A hand-cranked grass juicer presses pulp along a tapered barrel. This part lets juice through the barrel's floor and holds the fibre back.

Datum: barrel axis, x rising toward the wide end.
- Bed in the barrel: 63° wide, centred straight down, radius 10.93 at x = -112.9 and 23.29 at x = 31, straight between. A wall closes the narrow end, and a removable cover closes the wide end.
- A lip covers the bed's narrow end as far as x = -111.2, leaving 1.1 mm of height.
- At the wide end the cover's rim of radius 22.1 reaches in from x = 31 to 28.5.
- Auger crests turn 1.6 mm inside the bed.
- Drain under the bed: x = -103 to -36, 36° wide.
- Pulp presses with up to 2.5 MPa at the narrow end.
- Keeps back pieces over 1.2 mm.
- Drawn out toward the wide end for rinsing after each use; acidic juice.
- 20,000 a year.

The bed is a plain cone, so a flat blank can be pressed to fit it. I use 304 sheet, 0.8 mm thick, perforated and blanked in one stroke, then curved. That leaves 0.8 mm to the auger's crests.

The holes are 1.0 mm: under the 1.2 mm limit, yet wider than the sheet is thick, which spares the punches. There are 84, staggered at 2.6 mm, and they open 66 mm². All lie over the drain, and the field widens as the drain does.

At the drain's narrow end the sheet spans 7.4 mm. Taken as a flat strip held at both edges, it sees 2.5 x 7.4² / (2 x 0.8²) = 107 MPa at those edges, clear of the holes, which 304 carries.

The strip is 60° wide and runs from x = -112.5 to 30.6, so it has 0.4 mm of play at each end. Its tip goes under the lip and its tail under the cover's rim. A 3.5 mm eye at x = 24 takes a hook to pull it out.

CAD program (FreeCAD, mm):

```python
"""Screen."""

import math
import FreeCAD as App
import Part
from FreeCAD import Vector

CONE_X = -115
REAR_X = 33.5
CONE_D = 27.5
REAR_D = 53
BARREL_WALL = 4
REGISTER_L = 2.5
STOP_X = REAR_X - REGISTER_L  # the bed's wide end, where the cover closes it
DRAIN_X = (-103, -36)
DRAIN_ARC = 36
SEAT_PLAY = 0.4
SCREEN_T, SCREEN_X, SCREEN_ARC = 0.8, (-112.5, STOP_X - SEAT_PLAY), 60
SCREEN_SINK = 0.2  # below the bore
TAIL_EYE_D, TAIL_EYE_X = 3.5, 24
HOLE_D, HOLE_PITCH, HOLE_ROWS = 1, 2.6, 5  # staggered


def barrel_r(x):
    return (CONE_D + (REAR_D - CONE_D) * (x - CONE_X) / (REAR_X - CONE_X)) / 2


def bore_r(x):
    return barrel_r(x) - BARREL_WALL


def screen_r(x):
    return bore_r(x) + SCREEN_SINK


def bed_r(x):
    return screen_r(x) + SCREEN_T


def radial(angle):
    """Out from the barrel's axis: it points that many degrees from straight down toward +y."""
    a = math.radians(angle)
    return Vector(0, math.sin(a), -math.cos(a))


def sector(outline, arc):
    """An outline of (x, radius), revolved through an arc about the barrel's axis."""
    out = radial(-arc / 2)
    points = [Vector(x, 0, 0) + out * r for x, r in outline]
    face = Part.Face(Part.makePolygon(points + points[:1]))
    return face.revolve(Vector(0, 0, 0), Vector(1, 0, 0), arc)


def screen_holes():
    """Diameter, x and angle of each hole: a field that widens with the drain under it, and the eye that the screen is pulled out by."""
    holes = [(TAIL_EYE_D, TAIL_EYE_X, 0)]
    for row in range(-(HOLE_ROWS // 2), HOLE_ROWS // 2 + 1):
        across = row * HOLE_PITCH * math.sin(math.radians(60))
        for step in range(1, int((DRAIN_X[1] - DRAIN_X[0]) / HOLE_PITCH)):
            x = DRAIN_X[0] + (step + row % 2 / 2) * HOLE_PITCH
            if math.degrees((abs(across) + HOLE_D / 2) / bed_r(x)) < DRAIN_ARC / 2:
                holes.append((HOLE_D, x, math.degrees(across / bed_r(x))))
    return holes


def hole_cutter(d, x, angle):
    """A radial pin through the screen."""
    out = radial(angle)
    start = Vector(x, 0, 0) + out * (screen_r(x) - 2 * SCREEN_T)
    return Part.makeCylinder(d / 2, 4 * SCREEN_T, start, out)


screen = sector([*[(x, screen_r(x)) for x in SCREEN_X], *[(x, bed_r(x)) for x in reversed(SCREEN_X)]], SCREEN_ARC)
cutters = [hole_cutter(*hole) for hole in screen_holes()]

result = screen.cut(cutters)
Part.show(result)
```
